Fifty teeth are to be driven by a hardened steel worm whose axis crosses 30 mm from the wheel's own. The worm has one right-hand start with a lead of 2.83 mm, 20° flanks and a tip radius of 9.075 mm; its thread is 1.11 mm thick at 8.175 mm radius, and 0.16 mm of play is wanted. The toothed part sits on a 28.03 mm hub seat, 14 mm long, between a collar and a circlip, with a 5 mm key standing 2 mm proud. On assembly it passes through a 47 mm bore. It transmits 17 Nm either way at 28 rpm, running in oil at up to 40 °C ambient, and 50,000 a year are wanted.

Sliding against hard steel calls for tin bronze, CuSn12. Cast tube wastes little of it. The tube is turned and the keyway broached, then the teeth are sunk by a hob shaped like the worm, but 0.225 mm higher for tip clearance and 0.16 mm thicker for the play. So the teeth wrap round the worm over their whole 8 mm face.

The outside is 46.5 mm, which passes the bore, and the throat is 45.45 mm. As the worm's thread is thin, the teeth can be thick: about 1.8 mm at the root. 17 Nm at 22.5 mm is 756 N, and 1.5 x 756 / (1.82 x 8) gives 78 MPa of shear on a single tooth.

The 28 mm bore presses on by 0.03 mm. The keyway is 2.3 mm deep and leaves 4.2 mm of bronze below the teeth. Beside the teeth, the sides taper down to the full 14 mm width.

The part in build123d (millimetres):

```python
"""Wheel rim."""

from math import atan, degrees, hypot, pi, radians, sqrt, tan
from build123d import *

CENTRES = 30
EDGE = 0.5
MODULE, TEETH, SHIFT, PRESSURE, BACKLASH = 0.9, 50, -0.75, 20, 0.16
LEAD, TOOTH_H = pi * MODULE, 2.25 * MODULE
WHEEL_R = MODULE * TEETH / 2
WORM_R = CENTRES - WHEEL_R - SHIFT * MODULE
THROAT_D = 2 * (CENTRES - WORM_R + MODULE)
THINNING = 0.3  # comes off the steel thread and goes to the bronze teeth
GAP_R = 0.3
THROAT_R = 10
HOB_R = WORM_R + TOOTH_H - MODULE  # the wheel's hob is a copy of the worm, higher by the tip clearance
KEY_W = 5
KEY_H = 2.3
RIM_D = 46.5
RIM_W = 14
RIM_BORE = 28
FACE_W, RIM_BOSS_D, RIM_SIDE_D = 8, 42, 38  # width of the teeth, and the tapered boss on each side


def slope(angle):
    return tan(radians(angle))


def hob_flank(x, z, side):
    """A point on one side of the hob's thread, at x from the wheel's axis and z along it, and the flank's slope there."""
    below = CENTRES - x
    r = hypot(below, z)
    y = side * (LEAD / 4 + (BACKLASH - THINNING) / 2 + (WORM_R - r) * slope(PRESSURE)) + MODULE / 2 * atan(z / below)
    return y, side * slope(PRESSURE) * below / r + MODULE / 2 * z / r ** 2


def flank(x, z, side):
    """The point of the wheel's flank that this point of the hob cuts: where its normal meets the pitch line."""
    y, lean = hob_flank(x, z, side)
    touch = (WHEEL_R - x) / lean
    return Vector(x, touch).rotate(Axis.Z, degrees((y - touch) / WHEEL_R))


def gap_section(z):
    """The tooth gap that lies on X, at z from the middle of the wheel."""
    root, tip = CENTRES - sqrt(HOB_R ** 2 - z ** 2), RIM_D / 2
    with BuildSketch(Plane.XY.offset(z)) as section:
        with BuildLine():
            levels = [tip + part * (root + GAP_R - tip) for part in (1, 0.85, 0.6, 0.3, 0)]
            left, right = ([flank(x, z, side) for x in levels] for side in (1, -1))
            Spline(*left)
            Spline(*right)
            Polyline(left[0], *[(root, hob_flank(root + MODULE / 2, z, side)[0]) for side in (1, -1)], right[0])
            Line(left[-1], right[-1])
        make_face()
        fillet(section.vertices().group_by(Axis.X)[0], GAP_R)
    return section.sketch


bore, tip, side = RIM_BORE / 2, RIM_D / 2, RIM_W / 2
half = [(bore, side - EDGE), (bore + EDGE, side), (RIM_SIDE_D / 2, side), (RIM_BOSS_D / 2, FACE_W / 2), (tip, FACE_W / 2)]
# The gaps wrap round the worm over the whole face
with BuildPart() as gap:
    loft([gap_section(i / 3 * (FACE_W / 2 + 0.1)) for i in range(-3, 4)])
with BuildPart() as rim:
    with BuildSketch(Plane.XZ):
        Polygon(*[(r, -z) for r, z in half], *reversed(half), align=None)
        with Locations((THROAT_D / 2 + THROAT_R, 0)):
            Circle(THROAT_R, mode=Mode.SUBTRACT)
    revolve(axis=Axis.Z)
    Box(bore + KEY_H, KEY_W, RIM_W, align=(Align.MIN, Align.CENTER, Align.CENTER), mode=Mode.SUBTRACT)
    with PolarLocations(0, TEETH):
        add(gap.part, mode=Mode.SUBTRACT)

result = rim.part
```
